A lit groove runs round the body of a driverless carrier so that people see it from every side. This part lights one long side, evenly and in white.

Start from the groove's visible face, at its middle, on the steel plate that forms the floor. The plate has M4 threads 28 mm behind that face, at the middle and 300 mm to either side. A ceiling lies 77 mm up. Corner lamps take over 360 mm from the middle at both ends; their sides stand 0.5 mm beyond that line.

Three LED boards, each 239.6 × 30 × 1.6 mm, stand upright in a row and shine outward. Their backs are 19 mm behind the visible face and their lower edges 20 mm above the plate. A failed board must be replaceable.

Expect knocks from totes and 5 to 40 °C. Quantity: 600 a year.

The section is the same all along, so an extruded profile, sawn to 720 mm and drilled, gives the whole part without a long mould. Opal polycarbonate spreads the light and stands up to knocks.

The visible wall is 3 mm thick and 76.5 mm high, which leaves 0.5 mm under the ceiling. A foot 34 mm deep carries the screws behind the light. Between them rises a second wall with two lips that form a 1.9 mm slot. The boards slide in from the end, need no screws of their own, and come out the same way. They sit 14.4 mm behind the wall, which gives the light room to spread.

The screw holes are 5.2 mm for M4. Over 20 K the plastic outgrows the steel plate by 300 × 0.000053 × 20 = 0.3 mm at the outer screws, and the holes allow 0.6 mm. Each end moves 360 × 0.000053 × 20 = 0.4 mm, within the 0.5 mm before the corner lamps.

The model, in OpenSCAD:

```openscad
// Side diffuser.

$fn = 96;

WAIST_L = 810;
WAIST_R = 45;
DIFFUSER_T = 3;
DIFFUSER_H = 76.5;
DIFFUSER_FOOT = 34;
DIFFUSER_BACK = 19;
DIFFUSER_HOLE_AT = 28;
SIDE_DIFFUSER_HOLES = [-300, 0, 300];
DIFFUSER_HOLE = 5.2;
PCB_T = 1.6;
LAMP_W = 30;
LAMP_Z = 20;
SIDE_DIFFUSER_L = WAIST_L - 2 * WAIST_R;
eps = 0.01;

// A rectangle between its edges.
module span(x0, x1, y0, y1) {
    translate([x0, y0]) square([x1 - x0, y1 - y0]);
}

// Holes along z, so deep either side of each place.
module bores(places, d, depth) {
    for (p = places)
        translate(p) cylinder(d = d, h = 2 * depth, center = true);
}

// An opal channel; its back wall has two lips for the lamp boards and a foot for the screws.
module diffuser_section() {
    lip = DIFFUSER_BACK - PCB_T - 2.4;
    top = LAMP_Z + LAMP_W;

    span(0, DIFFUSER_T, 0, DIFFUSER_H);
    span(0, DIFFUSER_FOOT, 0, DIFFUSER_T);
    span(DIFFUSER_BACK, DIFFUSER_BACK + DIFFUSER_T, 0, top + DIFFUSER_T);
    difference() {
        union() {
            span(lip, DIFFUSER_BACK + eps, LAMP_Z - DIFFUSER_T, LAMP_Z + 2);
            span(lip, DIFFUSER_BACK + eps, top - 2, top + DIFFUSER_T);
        }
        span(DIFFUSER_BACK - PCB_T - 0.3, DIFFUSER_BACK + 2 * eps, LAMP_Z, top + 0.4);
    }
}

difference() {
    rotate([90, 0, 90])
        linear_extrude(SIDE_DIFFUSER_L, center = true)
            diffuser_section();
    bores([for (x = SIDE_DIFFUSER_HOLES) [x, DIFFUSER_HOLE_AT, 0]],
          DIFFUSER_HOLE, DIFFUSER_T + eps);
}
```
